This part hangs a cup in its frame from a tipping shaft and swings it through 135°.

The datum is the shaft's axis: x to the right, z up.
- Behind: the shaft's flange, 42 mm across, with a 20 mm pilot 1.5 mm high and four M4 threads at radius 15, on the x and z axes.
- In front: the frame's four M4 threads at x = -69 and -5, z = -55 and -110.
- Cable clips behind it: one with an M4 screw and nut at (3.5, -126.5), one with an M4 screw from behind at (4, -60).
- A cable rolls close behind, so nothing may stick out there but the clips. Up to 6 mm of depth is free between flange and frame.
- Load: 1.2 kg carried; a hand's 100 N down, 126 mm in front.
- Dust and wet wiping. Ten a year.

The hand's push governs: 100 N × 126 mm = 12.6 N m across the plate, far more than the cup's weight gives. In so little depth that calls for steel, and 304 stands wet wiping. It is laser-cut from 4 mm sheet, then milled for countersinks and pilot.

A window starts at z = -65, below the upper frame screws, so that these sit in the plate's full width of 88 mm. If it reached up past them, to z = -45, it would leave them only flanks 15 and 23 mm wide. Net of the countersinks the section modulus there would be about 64 mm³, so the push alone would give 198 MPa. The carried weight adds about 0.5 N m, which would take it to the yield of 205, with no margin left. The worst section is the plain flanks beside the window, with 38 × 4² / 6 = 101 mm³: even the whole 13.1 N m gives only 130 MPa there. The lower frame screws' countersinks thin the flanks too, but the frame pulls at the upper screws and presses at the lower ones, so that the plate's bending fades out toward these.

The window, 50 x 58 mm, saves 0.09 kg that the drive would have to lift.

All eight main screws are countersunk: the frame's from behind, to leave the cable free, and the shaft's from the front. An M4 countersink is 2.2 mm deep, so 4 mm leaves 1.8 mm under the head. A recess 1.7 mm deep takes the pilot.

CAD program (CadQuery, mm):

```python
"""Arm. The shaft's axis is the origin; x points right, and y up, as the brief's z does. z = 0 is the back face, on the shaft's flange, and z runs toward the front."""

import math
import cadquery as cq

CLEAR = {2: 2.4, 3: 3.4, 4: 4.5, 5: 5.5, 6: 6.6}
SUNK_HEAD = 2.24  # ISO 10642 head, in screw diameters
PIVOT_X = -228
PIVOT_Z = 265
ARM_T = 4
ARM_HUB_R = 22
ARM_SLOPE = 38
ARM_SCREW_R = 15
ARM_X0, ARM_X1, ARM_Z0 = -77, 11, -134
ARM_WINDOW = (-37, -94, 50, 58)  # middle, width, height; it starts below the upper frame screws, which need the plate's full width
ARM_CLIP = (3.5, -126.5)
ARM_PILOT = 20
ARM_RECESS_DEPTH = 1.7
COUPLER_CLIP = (4, -60)
CUP_X = -265
FRAME_Z = 126
FRAME_SCREWS = [(x, z) for x in (-32, 32) for z in (29, 84)]


def polar(radius, angle):
    return radius * math.cos(math.radians(angle)), radius * math.sin(math.radians(angle))


def ring_of(radius, count, start=0):
    return [polar(radius, start + k * 360 / count) for k in range(count)]


ARM_SCREWS = ring_of(ARM_SCREW_R, 4)
ARM_FRAME_SCREWS = [(CUP_X + x - PIVOT_X, FRAME_Z + z - PIVOT_Z) for x, z in FRAME_SCREWS]


def flipped(places):
    """Places as seen from the back face, whose y runs against the piece's."""
    return [(x, -y) for x, y in places]


touch = polar(ARM_HUB_R, 90 + ARM_SLOPE)
corner_z = touch[1] - (touch[0] - ARM_X0) * math.tan(math.radians(ARM_SLOPE))

window = (
    cq.Workplane("XY")
    .center(*ARM_WINDOW[:2])
    .rect(*ARM_WINDOW[2:])
    .extrude(ARM_T)
    .edges("|Z")
    .fillet(8)
)

arm = (
    cq.Workplane("XY")
    .moveTo(*touch)
    .lineTo(ARM_X0, corner_z)
    .lineTo(ARM_X0, ARM_Z0)
    .lineTo(ARM_X1, ARM_Z0)
    .lineTo(ARM_X1, -math.sqrt(ARM_HUB_R**2 - ARM_X1**2))
    .threePointArc((ARM_HUB_R, 0), touch)
    .close()
    .extrude(ARM_T)
)
arm = arm.edges("|Z").edges("<X").edges(">Y").fillet(5)
arm = arm.edges("|Z").edges("<Y").fillet(2)
arm = arm.cut(window)

# Clearance holes for ISO 10642 screws
arm = (
    arm.faces(">Z")
    .workplane(origin=(0, 0, 0))
    .pushPoints(ARM_SCREWS)
    .cskHole(CLEAR[4], SUNK_HEAD * 4, 90)
)
arm = (
    arm.faces("<Z")
    .workplane(origin=(0, 0, 0))
    .pushPoints(flipped(ARM_FRAME_SCREWS))
    .cskHole(CLEAR[4], SUNK_HEAD * 4, 90)
)

arm = arm.faces("<Z").workplane(origin=(0, 0, 0)).hole(ARM_PILOT, ARM_RECESS_DEPTH)
arm = arm.faces(">Z").workplane(origin=(0, 0, 0)).pushPoints([ARM_CLIP]).hole(CLEAR[4])
arm = arm.faces(">Z").workplane(origin=(0, 0, 0)).pushPoints([COUPLER_CLIP]).hole(4)

result = arm
```
